Six battery blocks, 15 kg, slide into a cabinet as one unit; design the open box that holds them. Origin: centre of the foam's front face, 5.5 mm ahead of the rows; x across the blocks' 65 mm thickness, y rearward, z across the rows.

- Load: two rows, each 453 long and 102.5 high with its insulating channel, behind foam squeezed to 5.5 mm. In a 3 g shock each row puts 110 N on this part at y 458.5; the lid takes as much again.
- Behind the rows: 30 mm for wiring. A plug with a 20 x 8 nose leaves at z -50, with M3 screws 15 mm either side in x. A fuse holder sits on the box's floor there, held from outside by countersunk M3 screws at y 469.5, z 21.25 and 71.25.
- Bay: 212 mm in z. The box slides on a floor at x 35.5, or, with the cabinet upright, on tape under one long side.
- A lid closes the side at x -33, with M3 screws at both ends, x -22.5, z ±89.
- Handle at the front: M4 at x 5, z ±28.

8,000 a year.

1.0 mm galvanised steel, punched and folded, makes a stiff box once the lid is screwed on. It is 209 mm wide, 3 less than the bay, with 207 inside for 205 of load.

A square rear end would catch on the bay's edge, so the last 11 mm of floor and sides slope in at 20 degrees, 4 mm each. The end wall follows, with a window for the plug.

Two skids, 10 wide and 1.5 high, are pressed out of the floor, so the box slides on them rather than on its whole face. The long sides are flat and run on the tape.

Each row ends against a tab lanced from the floor, 40 wide and 10 high. At 110 N, acting 5 mm up: 550 / (40 x 1² / 6) = 83 MPa, which the sheet bears.

The sides are 53 mm high and leave the rest to the lid's flanges. Screws for lid, plug and handle go into holes for clinch nuts, since 1 mm sheet holds no useful thread.

The model, in CadQuery:

```python
"""Tray."""

import cadquery as cq
from math import cos, radians, sin, tan

SIDES = (-1, 1)
X, Y, Z = cq.Vector(1, 0, 0), cq.Vector(0, 1, 0), cq.Vector(0, 0, 1)
THIN = 1.0
LAP = 14
CLINCH = {3: (4.2, 6.3, 1.5), 4: (5.4, 7.9, 2)}  # self-clinching nuts: hole, body, height
SINK_D = 5.7
SINK_HOLE = 4.3
EMBOSS_R = 3
BLOCK_W, BLOCK_L, BLOCK_H = 65, 151, 94  # 12 V 9 Ah
PLAY = 0.5
TAB_Z = 4.5
SPACER_H = 8.5
FOAM_SET = 5.5
ROW_END, END_BAY = FOAM_SET + 3 * BLOCK_L, 30.5  # fuse and plug are wired in the bay behind the rows
TRAY_L, TRAY_HALF = ROW_END + END_BAY, BLOCK_H + SPACER_H + 2 * PLAY + THIN
LID_X, BED_X = -BLOCK_W / 2 - PLAY, BLOCK_W / 2 + PLAY  # inner faces of lid and tray
ROW_Z = [THIN - TRAY_HALF + BLOCK_H + i * (SPACER_H + BLOCK_H) for i in (0, 1)]  # tops: upright in the tower, on their sides in a rack
STOP, STOP_Z = (40, 10), 52  # tabs lanced from tray and lid
BEAD_Z, BEAD_W, BEAD_H, BEAD_L = 80, 10, 1.5, ROW_END - 40  # skids, near the bay's walls, which hold up the cabinet's floor
TAIL, TAPER = 11, 20  # floor and sides taper at the rear end
TAIL_RISE, END_W = TAIL * tan(radians(TAPER)), 2 * TRAY_HALF - 11
LID_SCREW_X = -22.5
LID_SCREW_Z = 89
PLUG_Z = -50
NOSE = (20, 8)
PLUG_SCREW = 15
FUSE_AT = (BED_X - 14, ROW_END + 11, sum(ROW_Z) / 2 + TAB_Z)
HOLDER_SCREW_Z = 25
HOLDER_SCREWS = [(FUSE_AT[1], FUSE_AT[2] + s * HOLDER_SCREW_Z) for s in SIDES]
HANDLE_SCREWS = [(5, s * 28) for s in SIDES]
TRAY_NUTS = [((LID_SCREW_X, y, s * LID_SCREW_Z), way, 3) for y, way in ((0, Y), (TRAY_L, -Y)) for s in SIDES]
TRAY_NUTS += [((s * PLUG_SCREW, TRAY_L, PLUG_Z), -Y, 3) for s in SIDES]
HANDLE_NUTS = [((x, 0, z), Y, 4) for x, z in HANDLE_SCREWS]


def across(size, middle=0):
    return middle - size / 2, middle + size / 2


def slab(xs, ys, zs):
    """A box between limits."""
    spans = (xs, ys, zs)
    return cq.Workplane(origin=tuple(sum(span) / 2 for span in spans)).box(*(abs(b - a) for a, b in spans))


def flange(heel, back, up, width, height, t, angle=90):
    """A bend of inner radius t, and its flange. heel: the middle of the outer corner; back: toward the parent face."""
    start = setback(t, angle)
    a, half = radians(angle), radians(angle / 2)

    def leaf(out, inward):
        return inward * sin(a) - out * cos(a), out * sin(a) + inward * cos(a)

    def bend(r):
        return start - r * sin(half), 2 * t - r * cos(half)

    return (
        cq.Workplane(cq.Plane(origin=heel, xDir=back, normal=back.cross(up)))
        .moveTo(*leaf(start, 0))
        .lineTo(*leaf(height, 0))
        .lineTo(*leaf(height, t))
        .lineTo(*leaf(start, t))
        .threePointArc(bend(t), (start, t))
        .lineTo(start, 0)
        .threePointArc(bend(2 * t), leaf(start, 0))
        .close()
        .extrude(width / 2, both=True)
    )


def setback(t, angle):
    """From a bend's heel to where the flat begins."""
    return 2 * t * tan(radians(angle / 2))


def tail(heel, up, width, wall=0):
    """One face of a tray's tapered rear end, and the end wall that follows it."""
    ramp = Y * TAIL + up * TAIL_RISE
    face = flange(heel, -Y, up, width, ramp.Length - setback(THIN, 90 - TAPER) * bool(wall), THIN, TAPER)
    if wall:
        wall_up = up * cos(radians(TAPER)) - Y * sin(radians(TAPER))
        face = face.union(flange(cq.Vector(heel) + ramp, -ramp, wall_up, width, wall, THIN, 90 - TAPER))
    return face


def row_stops(sheet, x, up):
    """Tabs lanced from a sheet whose inner face is at x."""
    middle, root = x - up * THIN / 2, ROW_END + THIN / 2
    for s in SIDES:
        sheet = sheet.cut(slab(across(THIN, middle), (root - STOP[1], root), across(STOP[0], s * STOP_Z)))
        sheet = sheet.union(slab((middle, middle + up * STOP[1]), across(THIN, root), across(STOP[0], s * STOP_Z)))
    return sheet


def nut_holes(sheet, nuts, t):
    for at, way, d in nuts:
        sheet = sheet.cut(cq.Workplane(cq.Plane(origin=at, normal=-way)).circle(CLINCH[d][0] / 2).extrude(t))
    return sheet


def emboss(sheet, at, length, width, height, t):
    """A pressed rise toward +X with walls at 45 degrees; length and width are those of its top."""
    foot = cq.Sketch().rect(length + 2 * height, width + 2 * height).vertices().fillet(EMBOSS_R + height)
    top = cq.Sketch().rect(length, width).vertices().fillet(EMBOSS_R)
    rise = (
        cq.Workplane("YZ", origin=at)
        .placeSketch(foot, top.moved(cq.Location(cq.Vector(0, 0, height))))
        .loft(ruled=True)
    )
    return sheet.union(rise).cut(rise.translate((-t, 0, 0)))


under, rim, heel = BED_X + THIN, LID_X + LAP, TRAY_L + THIN - TAIL
end, inset = heel - setback(THIN, TAPER), under - TAIL_RISE

tray = (
    slab((BED_X, under), (THIN, end), across(2 * TRAY_HALF - 4 * THIN))
    .union(flange((under, -THIN, 0), Y, -X, END_W, under - LID_X - THIN - PLAY, THIN))
    .union(tail((under, heel, 0), -X, END_W, 2 * (inset - THIN)))
)
for s in SIDES:
    tray = (
        tray.union(flange((under, (THIN + end) / 2, s * TRAY_HALF), Z * -s, -X, end - THIN, under - rim, THIN))
        .union(slab((rim, inset), (-THIN, 0), (0, s * TRAY_HALF)))  # closes the corner, so that the front wall can't fold in
        .union(tail(((rim + inset) / 2, heel, s * TRAY_HALF), Z * -s, inset - rim))
    )
    tray = emboss(tray, (under, ROW_END / 2, s * BEAD_Z), BEAD_L, BEAD_W, BEAD_H, THIN)  # skid
tray = row_stops(tray, BED_X, -1)
tray = tray.cut(slab(across(NOSE[0] + PLAY), (TRAY_L, TRAY_L + THIN), across(NOSE[1] + PLAY, PLUG_Z)))
tray = nut_holes(tray, TRAY_NUTS + HANDLE_NUTS, THIN)
tray = (
    tray.copyWorkplane(cq.Workplane("YZ", origin=(under, 0, 0)))
    .pushPoints(HOLDER_SCREWS)
    .cskHole(SINK_HOLE, SINK_D, 90)
)

result = tray
```
